Along one side of a roller deck there is a narrow gap between the roller ends and the side plate, where small offcuts and fingers can get in. A trim on the plate's upper edge is to cover it from above. Sizes run inward from the plate's outer face.

- The plate is 12 mm thick; the gap is from 12 to 17 mm.
- Bars on the deck need the room from 25 mm inward.
- The trim runs 9,230 mm between two end plates, in four equal lengths.
- Each length has three M4 threads in the plate's edge, 6 mm in, at its middle and 769 mm to either side. Expect them to be up to 2 mm out lengthwise.
- Bars are swung in over it by crane and may brush it, so nothing may stand up.
- Eight lengths a year.

I use flat bar, 20 x 5 mm in S235, sawn to 2,307 mm. Set flush with the plate's outer face, it reaches 8 mm past the inner one, covers the gap with 3 mm to spare and stays 5 mm clear of the bars' room. Four lengths leave 2 mm in the whole run, so they butt without being forced.

Nothing may stand up, so the screws are countersunk, and a countersunk screw in a round hole allows no error. Each hole is therefore a slot, 4.5 mm wide, with its countersink running all round, and the head can seat up to 2 mm either way. The countersink is 2.25 mm deep, which leaves more than half of the 5 mm under the head. Slot and countersink are milled in one holding. They lie 4 mm off the bar's middle, over the plate's edge.

The part in CadQuery (millimetres):

```python
"""Top strip. The origin is the middle of its top face, 10 mm in from the plate's outer face; +x points inward, y runs along the plate and z up."""

import cadquery as cq

LENGTH = 9250
SIDE_T = 12
END_T = 8
FAR_T = 12
FAR_Y = LENGTH - FAR_T
SIDE_L = FAR_Y - END_T
STRIP_W, STRIP_T, STRIP_N, STRIP_SCREWS = 20, 5, 4, 3  # four lengths end to end along the one side, with three screws in each
STRIP_L = SIDE_L // STRIP_N
STRIP_HOLES = [(k + 0.5 - STRIP_SCREWS / 2) * STRIP_L / STRIP_SCREWS for k in range(STRIP_SCREWS)]
STRIP_FLOAT = 2  # the strips butt between the end plates, and each screw floats so far each way in a countersunk slot
CLEAR = {3: 3.4, 4: 4.5, 5: 5.5, 6: 6.6, 8: 9, 10: 11, 12: 13.5, 16: 17.5}
SINK = {4: 9, 10: 22.4}
STRIP_SLOTS = [((SIDE_T - STRIP_W) / 2, y) for y in STRIP_HOLES]

strip = (
    cq.Workplane("XY")
    .rect(STRIP_W, STRIP_L)
    .extrude(-STRIP_T)
    .pushPoints(STRIP_SLOTS)
    .slot2D(2 * STRIP_FLOAT + CLEAR[4], CLEAR[4], 90)
    .cutBlind(-STRIP_T)
    .faces(">Z")
    .edges("not (<X or >X or <Y or >Y)")
    .chamfer((SINK[4] - CLEAR[4]) / 2)
)

result = strip
```
